Inside a transformer case, two bridges hold a core and its coils, 115 kg in all, above the space where cables enter. Taking the floor pan's top face, the bridge's middle and the line of its base bolts as datums, each stands on the pan with M8 bolts 179 mm either way and carries two rubber pads at 232.5 mm height, on M8 bolts 81.5 mm either way and 8 mm inboard; each pad presses 280 N, doubled by a jolt on the truck. A terminal rail is screwed down at the same height with one M6 screw 135 mm forward and 5 mm inboard, conduit holes up to 63 mm across come through the side wall 85.5 mm up and as much as 100 mm from the middle, towards either end, and 2,000 bridges a year must fit left or right.

Conduit has to pass under the load, so the bridge is a hat: two legs, a flat top and two feet turned outwards. The legs are 300 mm apart inside and clear the edge of the largest conduit hole by 18.5 mm.

It is 50 mm wide, laser cut from 6 mm S235, bent and powder coated. Bending at a pad hole is 280 N x 71.5 mm = 20 Nm. The section left beside the 9 mm hole has 41 x 6² / 6 = 246 mm³, which gives 81 MPa, or 163 MPa in the jolt. Plate of 5 mm would reach about 235 MPa, which is its yield.

The rail screw goes into a thread in the plate, so it needs no nut underneath. That thread is repeated at the other end, and a bridge turned round then fits the opposite side. The rail and base holes lie close to the bends, where bending would distort them, so they are drilled afterwards.

The model, in FreeCAD:

```python
"""Bridge, as it stands on the right: z = 0 is the floor, 84.5 mm below the pan's top face; -x is inboard and -y is forward."""

import FreeCAD as App
import Part
from FreeCAD import Vector

BOTH = (-1, 1)
M6 = 6
M8_CLEAR = 9
SHEET = 1.5
FOOT_H = 83
BRIDGE_X, BRIDGE_W, BRIDGE_T, BRIDGE_R = 248, 50, 6, 10
BRIDGE_TOP, BRIDGE_SPAN, BRIDGE_L, BASE_BOLT_Y = 317, 312, 406, 179
PAD_X = 240
STACK = 127
FLANGE_HOLE = 18
RAIL_Y = -135
RAIL_SCREW_X = 243
PAN_TOP = FOOT_H + SHEET
PAD_Y = STACK / 2 + FLANGE_HOLE


def bent(outline, width, inside, outside, thickness, radius):
    """A bent sheet, centred on x = 0, with its inside and outside corners given as (|y|, z)."""
    points = [Vector(-width / 2, y, z) for y, z in outline]
    sheet = Part.Face(Part.makePolygon(points + points[:1])).extrude(Vector(width, 0, 0))
    for corners, r in ((inside, radius), (outside, radius + thickness)):
        edges = []
        for e in sheet.Edges:
            c = e.CenterOfMass
            if any(Vector(c.x, abs(c.y), c.z).distanceToPoint(Vector(0, y, z)) < 0.01 for y, z in corners):
                edges.append(e)
        sheet = sheet.makeFillet(r, edges)
    return sheet


def hole(point, radius, depth):
    """A drill that goes down from a point."""
    return Part.makeCylinder(radius, depth, point, Vector(0, 0, -1))


BRIDGE_TAPPED = [Vector(RAIL_SCREW_X - BRIDGE_X, s * RAIL_Y, BRIDGE_TOP) for s in BOTH]
BRIDGE_DRILLED = [Vector(0, s * BASE_BOLT_Y, PAN_TOP + BRIDGE_T) for s in BOTH]

end, outer, inner = BRIDGE_L / 2, BRIDGE_SPAN / 2, BRIDGE_SPAN / 2 - BRIDGE_T
foot_top, under = PAN_TOP + BRIDGE_T, BRIDGE_TOP - BRIDGE_T
bridge = bent(
    [
        (-end, PAN_TOP), (-inner, PAN_TOP), (-inner, under),
        (inner, under), (inner, PAN_TOP), (end, PAN_TOP),
        (end, foot_top), (outer, foot_top), (outer, BRIDGE_TOP),
        (-outer, BRIDGE_TOP), (-outer, foot_top), (-end, foot_top),
    ],
    BRIDGE_W,
    [(outer, foot_top), (inner, under)],
    [(inner, PAN_TOP), (outer, BRIDGE_TOP)],
    BRIDGE_T,
    BRIDGE_R,
)

pads = [Vector(PAD_X - BRIDGE_X, s * PAD_Y, BRIDGE_TOP) for s in BOTH]
holes = [hole(p, M8_CLEAR / 2, BRIDGE_T) for p in BRIDGE_DRILLED + pads]
holes += [hole(p, M6 / 2, BRIDGE_T) for p in BRIDGE_TAPPED]

result = bridge.cut(holes)
Part.show(result)
```
